Needed: 400,000 a year, for fibre plugs. It closes the plug's housing behind the ferrule's spring and anchors the cable's yarn. Datum: its front end; distances run backward.
- Ferrule holder: a flange 4.0 mm over flats, which this part stops at 0. Its 1.8 mm stem reaches 5.8 mm at rest.
- Spring: 3.2 mm outside, seated at 5.2 mm, up to 11.5 N.
- Plastic housing: bore 4.7 mm, opening to 4.87 mm at its end at 9.7. It is 5.4 mm high, and an outer housing slides closely over it. It is slit above and below, 3.4 mm wide, from -0.2, where the slit's corners have a 1 mm radius. Each cheek has a slot 3.4 mm high from 5.4 to 7.5. The part goes in from behind and must lock there.
- Cable leg: 2.0 mm, must pass right through during assembly.
- Yarn: crimped round the rear end by a sleeve with a 4.1 mm bore, which starts at 10.6 mm.
- Load: 100 N cable pull. The yarn's hold must last for years at up to 60 °C.

The yarn's grip depends on a neck that creeps very little under the crimp, which rules out plastic at 60 °C. Die-cast zinc, nickel-plated, forms the non-round outside in one shot, with a core from each end.

The body is 4.6 mm across. Its front cup, 3.3 mm at the floor and 5.2 mm deep, holds the spring, and the rim stops the flange. A funnel guides the stem into the bore, which is 2.2 mm at its narrowest, so the 2.0 mm leg passes.

Two sloped ribs, 6.2 mm across and 3.0 mm high, spread the cheeks and lock with rear faces at 7.5 mm. Two keys, 3.2 mm wide, run in the slit and steer the ribs to their slots.

From 9.7 to 14.3 mm the neck is 3.7 mm across, with three grooves 0.15 mm deep for the yarn. At the first groove 100 N on 5 mm² is 20 MPa. The neck's end is chamfered so that the sleeve starts easily.

The part in CadQuery (millimetres):

```python
"""Rear body. Spring cup, two ribs, two keys, and a grooved neck for the yarn"""

from math import radians, tan
import cadquery as cq

FERRULE_TRAVEL = 0.8
DRAFT = 0.5  # degrees a side in the cup; the bore has twice that
LEAN = tan(radians(DRAFT))
EDGE = 0.1  # broken edges
SPRING_L = 6
BODY_D = 4.6
BODY_BORE = 2.2
BODY_L = 14.3
CUP_D, CUP_L, CUP_FUNNEL = 3.3, SPRING_L - FERRULE_TRAVEL, 2.55
RIB_D, RIB_H, RIB_Z = 6.2, 3, (5.5, 7.1, 7.5)  # foot, crest and rear face
GUIDE_W = 3.2  # keys that run in the slit, and stop at its end
NECK_D, NECK_START, NECK_LEAD = 3.7, 9.7, 0.3
YARN_GROOVES, YARN_PITCH, YARN_DEPTH = 3, 0.9, 0.15
INNER_H = 5.4
SLIT_CORNER = 1


def turned(profile):
    """The solid of a (diameter, z) outline about z."""
    return (
        cq.Workplane("XZ")
        .polyline([(d / 2, z) for d, z in profile])
        .close()
        .revolve(360, (0, 0, 0), (0, 1, 0))
    )


def body_cores():
    """The spring's cup, with a funnel for the holder's stem, and the bore that passes the leg"""
    def bore(z):
        return BODY_BORE + 4 * LEAN * abs(z - NECK_START), z
    cup = [(CUP_D + 2 * LEAN * CUP_L, 0), (CUP_D, CUP_L), (CUP_FUNNEL, CUP_L), bore(CUP_L + 0.2), bore(NECK_START)]
    return [turned([(0, room[0][1]), *room, (0, room[-1][1])]) for room in (cup, [bore(NECK_START), bore(BODY_L)])]


keys = (
    cq.Workplane("XY")
    .box(GUIDE_W, INNER_H, NECK_START, centered=(True, True, False))
    .edges("|Y")
    .edges("<Z")
    .fillet(SLIT_CORNER - EDGE)
)
collar = turned([(0, RIB_Z[0]), (BODY_D, RIB_Z[0]), (RIB_D, RIB_Z[1]), (RIB_D, RIB_Z[2]), (0, RIB_Z[2])])
ribs = collar.intersect(cq.Workplane("XY").box(2 * RIB_D, RIB_H, 2 * BODY_L))
barrel = turned([(0, 0), (BODY_D - 2 * EDGE, 0), (BODY_D, 2 * EDGE), (BODY_D, NECK_START),
                 (NECK_D, NECK_START), (NECK_D, BODY_L - NECK_LEAD), (NECK_D - 2 * NECK_LEAD, BODY_L), (0, BODY_L)])
grooves = (
    cq.Workplane("XZ")
    .pushPoints([(NECK_D / 2 + YARN_DEPTH, BODY_L - YARN_PITCH * (k + 1)) for k in range(YARN_GROOVES)])
    .circle(2 * YARN_DEPTH)
    .revolve(360, (0, 0, 0), (0, 1, 0))
)

body = keys.union(ribs).union(barrel).cut(grooves)
for core in body_cores():
    body = body.cut(core)

result = body
```
